The front face of a small camera drone shows a level seam between two white shells, and in its middle the gate scar of the upper shell. A dark trim piece is to hide the scar, and the seam beside the camera opening.

Datum: middle of the seam; y sideways, z up.
- The face is practically flat. It reaches 37 mm to each side, 6 mm up in the middle and 8 mm down at the sides.
- A camera opening cuts into it from below: y ±21 at z -1.2, widening to ±28.7 at z -10.5.
- Two holes, 1.6 mm across, lie on the seam at y ±31. They go right through the wall, which is about 1.5 mm thick and hollow behind.
- The scar is 5 mm wide, reaches from the seam 0.9 mm up and stands up to 0.5 mm proud.
- Outdoor use, dry; no load but handling.
- 100,000 a year.

The strip has to cover the seam on both sides of the camera opening, so it becomes a bridge: 72.8 mm wide, with a leg at each end that drops 6.9 mm below the seam. Over the opening its lower edge runs 0.6 mm below the seam, at z -0.6; it covers scar and seam, and still ends 0.6 mm above the opening. An edge 0.2 mm above the seam would leave a fine line visible there, and the lowest 0.2 mm of the scar.

Black polycarbonate, injection moulded face up, gives a tough, finished surface without paint. The strip is about 1.5 mm thick, and its edges lean 4° to leave the mould.

A pocket 7 mm wide and 0.44 mm deep in the back, open at the lower edge, makes room for the scar together with the 0.06 mm adhesive tape behind the strip. About 1 mm of plastic remains over it.

Two 1.5 mm pegs, 2 mm long from the face, go through the holes and set the position; they end about 0.5 mm behind the wall. The tape does the holding. The pegs taper by 1° a side, so they start easily.

CAD program (build123d, mm):

```python
"""Nose strip. x points forward, y sideways, z up; the middle of the seam lies at x = 131, y = 0, z = 53.5.
The frame is the lower shell, the nose cover the upper one."""

import math
from build123d import *

DRAFT = 0.6  # degrees, tall walls
NOSE_X = 131
NOSE_SEAM_Z = 53.5  # frame meets nose cover
STRIP = [(21, 52.9, 4), (26.6, 46.6, 2), (36.4, 46.6, 6), (36.4, 58.8, 6)]  # (y, z) of the black strip; its middle reaches below the seam, to hide seam and scar
STRIP_PEG_Y, STRIP_TAPE = 31, 0.06
NOSE_GATE, GATE_SCAR = (5, 0.9), 0.5  # the nose cover's gate lies behind the strip


def tan(degrees):
    return math.tan(math.radians(degrees))


def rect(x0, x1, y0, y1, r=0):
    return [(x0, y0, r), (x1, y0, r), (x1, y1, r), (x0, y1, r)]


def centred(x, y, size, r=0):
    return rect(x - size[0] / 2, x + size[0] / 2, y - size[1] / 2, y + size[1] / 2, r)


def outline(points, inset=0.0):
    """A closed wire through (x, y, corner radius), moved inward by inset."""
    if sum(a[0] * b[1] - b[0] * a[1] for a, b in zip(points, points[1:] + points[:1])) < 0:
        points = points[::-1]
    n, at, corners = len(points), [Vector(x, y) for x, y, _ in points], []
    for k, (_, _, r) in enumerate(points):
        a, b = (at[k] - at[k - 1]).normalized(), (at[(k + 1) % n] - at[k]).normalized()
        turn = math.atan2(a.cross(b).Z, a.dot(b))
        place = at[k] + Vector(-a.Y - b.Y, a.X + b.X) * (inset / (1 + a.dot(b)))
        radius = max(r - math.copysign(1, turn) * inset, 0.2) if r else 0
        corners.append((place, a, b, abs(turn), radius * math.tan(abs(turn) / 2)))
    share = [min(1, ((c[0] - d[0]).length - 0.03) / (c[4] + d[4] + 1e-9)) for c, d in zip(corners, corners[1:] + corners[:1])]
    edges, ends = [], []
    for k, (place, a, b, turn, reach) in enumerate(corners):
        reach *= min(share[k], share[k - 1])
        ends.append((place - a * reach, place + b * reach, reach and place + (b - a).normalized() * reach * math.tan(turn / 4)))
    for (start, end, middle), following in zip(ends, ends[1:] + ends[:1]):
        if isinstance(middle, Vector):
            edges.append(Edge.make_three_point_arc(start, middle, end))
        edges.append(Edge.make_line(end, following[0]))
    return Wire(edges)


def layers(points, *levels, at=Plane.XY, ruled=True):
    """A solid through the outline at each (height, inset)."""
    return Solid.make_loft([at.offset(z) * outline(points, inset) for z, inset in levels], ruled)


def prism(points, z0, z1, draft=DRAFT, inset=0.0, at=Plane.XY):
    """The outline at z0, drawn to z1 with its walls leaning in by draft (out, if negative)."""
    if not draft:
        return Solid.extrude(at.offset(z0) * Face(outline(points, inset)), at.z_dir * (z1 - z0))
    return layers(points, (z0, inset), (z1, inset + abs(z1 - z0) * tan(draft)), at=at)


def peg(d, z0, z1, place=(0, 0), draft=DRAFT, at=Plane.XY):
    """A boss or hole of diameter d at z0 that tapers toward z1."""
    base = Plane(at.from_local_coords((*place, z0)), at.x_dir, at.z_dir * math.copysign(1, z1 - z0))
    height = abs(z1 - z0)
    return Solid.make_cone(d / 2, d / 2 - height * tan(draft), height, base) if draft else Solid.make_cylinder(d / 2, height, base)


def cut(*shapes):
    add(list(shapes), mode=Mode.SUBTRACT)


ALONG_X = Plane.YZ  # outlines in (y, z)


def gate_relief():
    """Room in the strip's back for the scar of the nose cover's gate."""
    return prism(centred(0, NOSE_SEAM_Z, (NOSE_GATE[0] + 2, 2 * NOSE_GATE[1] + 1.4), 0.5), NOSE_X, NOSE_X + GATE_SCAR, 5, at=ALONG_X)


with BuildPart() as strip:
    add(prism([*STRIP, *((-y, z, r) for y, z, r in reversed(STRIP))], NOSE_X + STRIP_TAPE, NOSE_X + GATE_SCAR + 1.05, 4, at=ALONG_X))
    cut(gate_relief())
    add([peg(1.5, NOSE_X + 0.2, NOSE_X - 2, (s * STRIP_PEG_Y, NOSE_SEAM_Z), 1, ALONG_X) for s in (1, -1)])

result = strip.part
```
